Wanted: the moving stem of a needle valve for glue, some of it with abrasive filler. Heights are from the upper edge of the nozzle's 2 mm orifice.

- Seat: a 90 degree cone opening from 2 to 6 mm across.
- Guide: plastic bush, bore 4.05 mm, from 52 to 63.8 mm.
- Seals: O-rings 4 x 1.5 in 6.5 mm glands, at 51 and 65 mm. The stem is pushed through both from above, tip first.
- Drive: an aluminium piston whose underside is at 86 mm when shut, with an M3 thread 6.5 mm deep.
- Stroke 1 mm. Closing force up to 238 N; glue at 6 bar.
- Two shifts a day; 300 stems a year.

Filler would score a soft stem and then its seals, so I choose 420 stainless. Thread and tip are turned, the piece is hardened, and shank, lead-in and cone are ground in one setting so that they run true to each other.

The shank is 4 mm, to suit bush and seals. The tip has the seat's 90 degrees and touches it from 2.4 to 3.2 mm across, clear of the orifice's sharp edge. The contact's projected area is 3.5 mm², so 238 N gives 68 MPa. Opened by 1 mm, the gap is about 6.4 mm², twice the orifice.

In its gland a seal closes to about 3.5 mm. Behind the cone a 15 degree taper grows from 3.2 to 4 mm, so each ring is spread gently instead of cut.

At the top an M3 end, 5.5 mm long with a relief at its root, lets the shoulder seat on the piston.

The model, in CadQuery:

```python
"""Stem, tip down. z = 0 lies 57 mm above the upper edge of the nozzle's orifice."""

import cadquery as cq

PISTON_LOW = 29
STEM_D = 4
SEAT_Z = -57


def turned(*profile):
    """A piece revolved about z from its (radius, z) corners."""
    return cq.Workplane("XZ").polyline(profile).close().revolve(360, (0, 0), (0, 1))


STEM_TOP = [(1.1, PISTON_LOW + 5.5), (1.5, PISTON_LOW + 5.1), (1.5, PISTON_LOW + 1), (1.15, PISTON_LOW + 1), (1.15, PISTON_LOW), (STEM_D / 2, PISTON_LOW)]
STEM_LEAD, STEM_LEAD_L = 0.4, 1.5  # a taper of 15 degrees behind the tip leads the stem through its seals
STEM_CONE = [(STEM_D / 2 - STEM_LEAD, SEAT_Z + 1 - STEM_LEAD), (1.2, SEAT_Z + 0.2)]
STEM_TIP = [(STEM_D / 2, STEM_CONE[0][1] + STEM_LEAD_L), *STEM_CONE]

result = turned((0, STEM_TOP[0][1]), *STEM_TOP, *STEM_TIP, (0, STEM_TIP[-1][1]))
```
